Ten conical tubes lean at 45 degrees in a rack, and their tips need something to land on. Design that part; we build 2,000 a year.

Measure from the middle of its rear edge, on the face that takes the tips, with x down the slope and y sideways. Tips land square to that face at x = 15, y = ±12, ±36, ±60 and at x = 54, y = ±18.75, ±56.25, each up to 2 mm off. Tip shapes vary by make. Someone may push any one tube with 100 N.

The part hangs between two walls of 2 mm 5052 aluminium, whose inner faces are at y = ±78. Joints may not mark their outer faces. Keep within x = 77. At x = 76 the bench is only 6.8 mm below the tip face, measured square to it; above it 29 mm is free. Spills and bath water must run off, and it is autoclaved at 121 °C.

Since tips vary and land up to 2 mm off, I leave the face flat, with no seats. At 45 degrees a plain face also sheds water.

The ends need flanges to weld to the walls. An 8 mm flange turned down would hit the bench, which is 6.8 mm away at the front, so both turn up. They are bent to 85 degrees, 155.7 mm over their edges. The seam at each wall is 0.15 mm at the edge and opens to 0.5 mm at the bend, so it can be rinsed.

The worst push is on a tube 12 mm from the middle: 3,800 N mm if the ends only rest. Across the full 76 mm width, 2 mm sheet sees about 75 MPa, though the edge nearest the tube will see more. 5052-H32 yields at about 160 MPa, welds to the walls, and bends at a 2 mm inside radius. The work is one laser-cut rectangle and two bends.

The part in FreeCAD (millimetres):

```python
"""Floor plate. A channel with both ends turned up. The tips of the tubes rest on it.

The origin is at the middle of the rear edge, on the underside: the face that takes the tips is at z = 2.
"""

from math import cos, radians, sin

import FreeCAD as App
import Part
from FreeCAD import Vector

SHEET = 2
LENGTH = 160
GAP = 0.15  # open seam at each flange's edge; the two take up the brake's 0.3 on the span
SPAN = LENGTH - 2 * (SHEET + GAP)
WIDTH = 76
FLANGE = 8
BEND_R = SHEET
BEND_ANGLE = 85  # the seam flares to 0.5 at the bend: no faces lap, so baths and rinses run through
LEG = (FLANGE - SHEET - BEND_R * (1 - cos(radians(BEND_ANGLE)))) / sin(radians(BEND_ANGLE))  # the flange's flat
WEB = SPAN - 2 * ((BEND_R + SHEET) * sin(radians(BEND_ANGLE)) + LEG * cos(radians(BEND_ANGLE)))  # the flat between the bends


def bend(radius, angle):
    """The point on the bend at this radius, turned by this angle from the web."""
    a = radians(angle)
    return Vector(0, WEB / 2 + radius * sin(a), BEND_R + SHEET - radius * cos(a))


# Plain under the tips, with no seats or drain holes
outer = [bend(BEND_R + SHEET, a) for a in (0, BEND_ANGLE / 2, BEND_ANGLE)]
inner = [bend(BEND_R, a) for a in (0, BEND_ANGLE / 2, BEND_ANGLE)]
leg = Vector(0, LEG * cos(radians(BEND_ANGLE)), LEG * sin(radians(BEND_ANGLE)))

profile = Part.Wire([
    Part.LineSegment(Vector(0, 0, 0), outer[0]).toShape(),
    Part.Arc(*outer).toShape(),
    Part.LineSegment(outer[2], outer[2] + leg).toShape(),
    Part.LineSegment(outer[2] + leg, inner[2] + leg).toShape(),
    Part.LineSegment(inner[2] + leg, inner[2]).toShape(),
    Part.Arc(inner[2], inner[1], inner[0]).toShape(),
    Part.LineSegment(inner[0], Vector(0, 0, SHEET)).toShape(),
    Part.LineSegment(Vector(0, 0, SHEET), Vector(0, 0, 0)).toShape(),
])
half = Part.Face(profile).extrude(Vector(WIDTH, 0, 0))
plate = half.fuse(half.mirror(Vector(0, 0, 0), Vector(0, 1, 0))).removeSplitter()

result = plate
Part.show(result)
```
